A belt idler hangs under the web of a cast base and turns on a ball bearing. This part holds the bearing at its height. Depths count down from the seat on the web's underside.

1. The seat is 15 mm wide. At one idler it has a round hole for an M4 screw; at the other, a slot 5 mm wide, along which the idler is moved to tension the belt.
2. The bearing's upper face lies at 13.5 mm. It has a 6 mm bore, is 5 mm wide, and its inner ring is 8.9 mm across.
3. The turning idler reaches 2 mm above the bearing, with a 12.5 mm opening round the axis.
4. An M4 screw comes from above, and its nut sits under the bearing. Together they must clamp the inner ring.
5. The belt pulls sideways with up to 40 N at the bearing's middle, 16 mm down.
6. Needed: 600 a year.

A stepped sleeve does all of this in one turning, with a 4.2 mm bore for the screw. I use 303 stainless, which turns freely and needs no coating on the bearing's seat.

The lower end is 6 mm across and 4.8 mm long, shorter than the 5 mm bearing, so the nut clamps the inner ring and not the post. The collar above is 8.4 mm: it rests on the inner ring only, and passes through the idler's opening with 2 mm to spare all round.

At the top it widens to 12 mm. That foot bridges the 5 mm slot with 3.5 mm on each side and slides in the 15 mm seat. The belt's moment there is 40 × 16 = 640 N mm. Over a 6 mm foot radius, about 110 N of clamping holds it. Along the slot only friction keeps the foot from sliding under the belt's pull, and that needs more: at a coefficient of 0.15, 40 / 0.15 = about 270 N. An M4 screw gives this easily. Bending in the collar stays below 10 MPa.

The part in build123d (millimetres):

```python
"""Idler post. z = 0 is the bearing's upper face and z points up, so the seat on the web lies at z = 13.5.

WEB_SPOT and the 30 taken from it are the heights of the seat and of the bearing's upper face above the base's mounting face.
"""

from build123d import *

JOURNAL_D = 6
COLLAR_D = 8.4
WEB_SPOT = 43.5
IDLER_POST_STEPS, IDLER_POST_BORES = [(JOURNAL_D, -4.8, 0), (COLLAR_D, 0, 9), (12, 9, WEB_SPOT - 30)], [(4.2, -4.8, WEB_SPOT - 30)]


def rect(x0, x1, y0, y1, r=0):
    with BuildSketch() as s:
        with Locations(((x0 + x1) / 2, (y0 + y1) / 2)):
            RectangleRounded(x1 - x0, y1 - y0, r) if r else Rectangle(x1 - x0, y1 - y0)
    return s.sketch


def corners_of(face, convex):
    found = []
    for v in face.vertices():
        p = Vector(v)
        ways = [e % 0 if (e @ 0 - p).length < 1e-5 else -(e % 1) for e in face.edges() if min((e @ 0 - p).length, (e @ 1 - p).length) < 1e-5]
        if len(ways) == 2 and ways[0].dot(ways[1]) > -0.998 and face.is_inside(p + (ways[0] + ways[1]).normalized() * 0.05) == convex:
            found.append(v)
    return found


def half_section(steps, bores=(), edge=0.3, nose=0):
    """Half the section of a turned piece, radius along x; its edges are chamfered, and its upper end may be rounded."""
    face = Sketch() + [rect(0, d / 2, z0, z1) for d, z0, z1 in steps]
    face = (face - [rect(0, d / 2, z0, z1) for d, z0, z1 in bores] if bores else face).face()
    if nose:
        face = face.fillet_2d(nose, [face.vertices().sort_by_distance((steps[-1][0] / 2, steps[-1][2], 0))[0]])
    return face.chamfer_2d(edge, edge, [v for v in corners_of(face, True) if v.X > 0]) if edge else face


steps = IDLER_POST_STEPS
bores = IDLER_POST_BORES
edge = 0.2
nose = 0

with BuildPart() as p:
    revolve(Plane.XZ * half_section(steps, bores, edge, nose), Axis.Z)

result = p.part
```
